In a spring-applied motor brake, a friction disc is squeezed against a fixed plate. That fixed plate is your part.

Zero is the disc's lining face, measured away from the disc. The lining is a ring from 33.5 to 40.5 mm diameter, pressed on with 185 N. The disc's boss, up to 26.4 mm across, turns inside the plate and sticks through it. Three 5 mm spacers end at zero, on a 46.5 mm circle at 30°, 150° and 270°. M3 screws with heads 1.65 mm high pass through the plate into them.

Over the screws the next part begins at 4.6 mm, but between 340° and 20° an earth screw and its terminal come down to 2.9 mm. The case round the plate has a 53 mm bore. The brake slips at up to 2.7 N·m, of which this face takes half. Its air gap is only 0.1 mm, so flatness counts. Lining dust and some damp are present. Build rate: 3,000 a year.

This is a flat ring with three holes, so it is laser cut from S235 and needs no tool. Both faces are then ground: with a 0.1 mm air gap, a bent or uneven plate would make the disc drag. Nickel plating keeps rust off the friction face.

The room sets the thickness. Of the 4.6 mm, screw heads take 1.65 mm. A 2.3 mm plate leaves 0.65 mm free in front of them and 0.6 mm under the earth terminal, and is stiff enough to span the 40.3 mm from screw to screw: as a plain beam 12.3 mm wide, with a third of the 185 N spread along it, it bows by 5 × 61.7 × 40.3³ / (384 × 210,000 × 12.5) = 0.02 mm, and only while the brake is on.

The outside is 52.6 mm, 0.2 mm clear of the case all round. The 28 mm bore clears the turning boss by about 0.8 mm and still backs the lining's full width. The three 3.4 mm holes let the screws find the spacers, and the spacers' rims bear on steel round them.

The part in CadQuery (millimetres):

```python
"""Brake plate."""

import math
import cadquery as cq

CLEAR = {2.5: 2.9, 3: 3.4, 4: 4.3, 5: 5.8}
BRAKE_PCD = 46.5
BRAKE_SCREW = 3
BRAKE_ANGLES = (30, 150, 270)
BRAKE_PLATE_D = 52.6
BRAKE_PLATE_BORE = 28
FIXED_PLATE_T = 2.3


def polar(radius, angle):
    return radius * math.cos(math.radians(angle)), radius * math.sin(math.radians(angle))


def on_circle(diameter, angles):
    return [polar(diameter / 2, a) for a in angles]


BRAKE_HOLES = on_circle(BRAKE_PCD, BRAKE_ANGLES)

result = (
    cq.Workplane("XY")
    .circle(BRAKE_PLATE_D / 2)
    .circle(BRAKE_PLATE_BORE / 2)
    .pushPoints(BRAKE_HOLES)
    .circle(CLEAR[BRAKE_SCREW] / 2)
    .extrude(FIXED_PLATE_T)
)
```
